- The lever on the right side of a faucet: tilt for flow, turn for heat.
- Datum: the valve's pivot, on a boss axis rising 15° outward.
- Valve post: 8 mm square, ending 19 mm from the pivot. It leans 12.5° above the boss axis when shut and 12.5° below when open, and turns 100° about that axis from upright to forward.
- Fixed round the pivot: a dome of 16.5 mm radius, cut off at 9.1 mm with a Ø25.6 mm opening; behind it the Ø35 mm boss, ending 0.5 mm short of the pivot.
- A wall stands 50 mm behind the boss axis.
- Working force 22 N at most at the tip; 100 N abuse there against the valve's stops.
- Wet hands, cleaners; nickel look; removable for service.
- 60,000 a year.

A curved paddle with a hollow skirt suits hot-chamber zinc die casting at 60,000 a year, polished and plated with copper and nickel.

The die draws along the post, so the square socket is cast to size: 8.05 mm at its end, with 0.5° of draft. It grips 9 mm of the post, and an M5 set screw under a 6 mm plug hole locks it. At 100 N the moment on the grip is about 7.6 N m, a peak pressure of about 70 MPa. The skirt's side under the paddle leans about 11° against the die's draw, so a slide drawn toward the tip must form it.

The paddle's top stands 83 mm above the pivot, so 22 N gives 1.8 N m. Its back is upright when shut, and dished to thin the casting at the root.

The skirt's bore is 34.4 mm and its rim leans 6.5°. When open, the heel drops past the boss's end and clears it by about 0.5 mm. At full hot flow it reaches about 30 mm toward the wall.

The part in FreeCAD (millimetres):

```python
"""Handle, as it stands when shut, from the valve's pivot: z outward along the boss axis, y toward the tip."""

import math

import FreeCAD as App
import Part
from FreeCAD import Vector

BOSS_RISE = 15
POST = 8
POST_L = 19
TILT = 25
DOME_R = 16.5
ROUND = 0.55  # the fullness of a quarter circle
HANDLE_ROWS = [  # z, top, height of the top corners, their fullness
    (0, 18.1, 17.6, ROUND), (6, 18.2, 17.6, ROUND), (12, 18.3, 17.6, ROUND), (18, 18.5, 17.6, ROUND), (25.5, 19.2, 17.6, 0.57), (30.5, 27, 17, 0.8),
    (36, 41, 15, 0.9), (41.5, 56, 13, 0.9), (45.5, 67, 10, 0.85), (48, 72.6, 8, 0.78), (52, 73.2, 8, 0.78), (58, 73.6, 8, 0.78)]
SKIRT_HALF, SKIRT_HEEL, SKIRT_FLARE, HEEL_FLARE, PADDLE_TAPER = 18.3, 18.3, 1, 4, 2.7
MOUTH, MOUTH_LEAN = 3.6, 6.5  # the skirt's rim leans, so that the gap widens toward the heel
BACK, BACK_EDGE, HANDLE_WALL = 31, 1, 2
BACK_CROWN = [  # height, bulge; the back is hollow behind the root to thin the casting
    (-60, 0.5), (-20, 0.5), (0, 0), (14, -2.5), (28, -5), (44, -3), (64, -0.5), (82, -0.5), (120, -0.5)]
SKIRT_BORE, SKIRT_DROP, DRAFT, ROCK_GAP, CORE_EDGE = 34.4, 0.2, 1, 0.5, 0.6  # the skirt passes over the boss when open
SOCKET_FROM, SOCKET_WALL, SOCKET_PLAY, SOCKET_DRAFT, SOCKET_CORE = 10, 2.2, 0.05, 0.5, (4.3, 6)  # along the post
RIB_W, RIB_FROM, BLOCK_EDGE = 7, 12.4, 3  # round the set screw and the socket
GRUB_Z, PLUG_D, PLUG_TOP = 16, 6, 14.7  # along and across the post
GRUB_D = 5
PLUG_H = 2


def shut(part):
    """Lean a part drawn along an upright post to where the post stands when the tap is shut."""
    return part.rotated(Vector(0, 0, 0), Vector(1, 0, 0), -TILT / 2)


def eased(rows):
    """The rows with their corners cut."""
    between = [[u + (v - u) * t for u, v in zip(a, b)] for a, b in zip(rows, rows[1:]) for t in (0.25, 0.75)]
    return [rows[0], *between[1:-1], rows[-1]]


def loft(sections):
    """A smooth solid through the sections."""
    return Part.makeLoft(sections, True, False, False, 8)


def bezier(poles):
    """An edge along the Bezier curve with these poles."""
    curve = Part.BezierCurve()
    curve.setPoles(poles)
    return curve.toShape()


def rectangle(width, depth, edge, z):
    """A level rectangle round the z axis, its corners rounded by edge."""
    x, y = width / 2 - edge, depth / 2 - edge
    corners = [(x, y), (-x, y), (-x, -y), (x, -y)]
    if not edge:
        return Part.makePolygon([Vector(u, v, z) for u, v in corners + corners[:1]])
    arcs = [
        Part.makeCircle(edge, Vector(u, v, z), Vector(0, 0, 1), 90 * i, 90 * i + 90)
        for i, (u, v) in enumerate(corners)]
    edges = []
    for arc, following in zip(arcs, arcs[1:] + arcs[:1]):
        edges += [arc, Part.makeLine(arc.Vertexes[-1].Point, following.Vertexes[0].Point)]
    return Part.Wire(edges)


def flared(width, depth, edge, start, length, draft):
    """An upright bar that widens by its draft from start on; a negative length runs down."""
    grow = abs(length) * math.tan(math.radians(draft))
    near = rectangle(width, depth, edge, start)
    far = rectangle(width + 2 * grow, depth + 2 * grow, edge + grow if edge else 0, start + length)
    return loft([near, far])


def handle_section(z, top, corner, fullness):
    """Two leaning flanks between a round heel and a top whose corners grow squarer up the paddle."""
    half = SKIRT_HALF + (z - MOUTH) * math.tan(math.radians(SKIRT_FLARE))
    heel = SKIRT_HEEL + (z - MOUTH) * math.tan(math.radians(HEEL_FLARE))

    def flank(y, side):
        return Vector(side * (half - y * math.tan(math.radians(PADDLE_TAPER))), y, z)

    def quarter(start, apex, end, full):
        return bezier([start, start + (apex - start) * full, end + (apex - end) * full, end])

    low, high = Vector(0, -heel, z), Vector(0, top, z)
    return Part.Wire([
        quarter(low, flank(-heel, 1), flank(-0.5, 1), ROUND),
        Part.makeLine(flank(-0.5, 1), flank(top - corner, 1)),
        quarter(flank(top - corner, 1), flank(top, 1), high, fullness),
        quarter(high, flank(top, -1), flank(top - corner, -1), fullness),
        Part.makeLine(flank(top - corner, -1), flank(-0.5, -1)),
        quarter(flank(-0.5, -1), flank(-heel, -1), low, ROUND)])


def handle_back(inset=0):
    """What lies behind the paddle's back, which stands upright when the tap is shut."""
    wide = 2 * SKIRT_HALF
    rise = App.Placement(Vector(0, 0, -inset), App.Rotation(Vector(1, 0, 0), BOSS_RISE))
    sections = []
    for height, bulge in eased(BACK_CROWN):
        left, right = Vector(-wide, -3 * bulge, 0), Vector(wide, -3 * bulge, 0)
        far_right, far_left = Vector(wide, 2 * BACK, 0), Vector(-wide, 2 * BACK, 0)
        section = Part.Wire([
            bezier([left, Vector(0, 5 * bulge, 0), right]),
            Part.makeLine(right, far_right),
            Part.makeLine(far_right, far_left),
            Part.makeLine(far_left, left)])
        section.Placement = rise * App.Placement(Vector(0, height, BACK), App.Rotation(Vector(1, 0, 0), 90))
        sections.append(section)
    return loft(sections)


def handle_casting():
    """Its inside is drawn along the post, so that the socket is cast to size."""
    tilt = math.radians(TILT / 2)
    rim = App.Placement(Vector(0, 0, MOUTH), App.Rotation(Vector(1, 0, 0), -MOUTH_LEAN))
    rim_normal = rim.Rotation.multVec(Vector(0, 0, 1))
    post = Vector(0, math.sin(tilt), math.cos(tilt))

    # inside the skirt, round the socket block and the screw's rib
    room = Part.makeCone(
        SKIRT_BORE / 2,
        SKIRT_BORE / 2 - 2 * BACK * math.tan(math.radians(DRAFT)),
        2 * BACK,
        Vector(0, -SKIRT_DROP, 0))
    heel_wall = loft([  # the heel's wall leans with the post, from the rim
        Part.Wire([Part.makeCircle(
            SKIRT_BORE / 2 + 0.1 - along * math.tan(math.radians(DRAFT)),
            rim.multVec(post * along + Vector(0, -SKIRT_DROP, 0)),
            rim_normal)])
        for along in (-5, 2 * BACK)])
    dome = Part.makeSphere(DOME_R + ROCK_GAP).cut(Part.makeCylinder(2 * DOME_R, DOME_R, Vector(0, 0, RIB_FROM)))
    rib = flared(RIB_W, SKIRT_BORE, 0, 0, 2 * BACK, DRAFT)
    rib.translate(Vector(0, POST / 2 + SKIRT_BORE / 2, 0))
    rib = rib.cut(shut(dome))  # the rib clears the dome
    block = flared(POST + 2 * SOCKET_WALL, POST + 2 * SOCKET_WALL, BLOCK_EDGE, SOCKET_FROM, BACK, DRAFT)
    room = room.common(heel_wall).cut(rib).cut(shut(block)).cut(handle_back(HANDLE_WALL))
    ceiling = max(room.Faces, key=lambda face: face.CenterOfMass.z)
    room = room.makeFillet(CORE_EDGE, ceiling.Edges)

    # cast to size along the post, and cored on behind the post's end
    socket = flared(POST + SOCKET_PLAY, POST + SOCKET_PLAY, 0, POST_L, SOCKET_FROM - POST_L - 1, SOCKET_DRAFT)
    socket = socket.fuse(flared(*SOCKET_CORE, 0.6, POST_L + BACK, -BACK, DRAFT))
    socket = shut(socket).cut(handle_back(HANDLE_WALL))

    sections = [handle_section(*row) for row in eased(eased(HANDLE_ROWS))]
    handle = loft(sections).cut(handle_back())
    back = max(handle.Faces, key=lambda face: face.Area)
    handle = handle.makeFillet(BACK_EDGE, back.Edges)
    below = Part.makeBox(8 * BACK, 8 * BACK, BACK, Vector(-4 * BACK, -4 * BACK, -BACK))
    below.Placement = rim
    return handle.cut(below).cut(room).cut(socket)


# square to the post
grub = Part.makeCylinder(GRUB_D / 2, PLUG_TOP, Vector(0, 0, GRUB_Z), Vector(0, 1, 0))  # M5
plug = Part.makeCylinder(PLUG_D / 2, 2 * PLUG_H + 1, Vector(0, PLUG_TOP - PLUG_H, GRUB_Z), Vector(0, 1, 0))

result = handle_casting().cut(shut(grub)).cut(shut(plug))
Part.show(result)
```
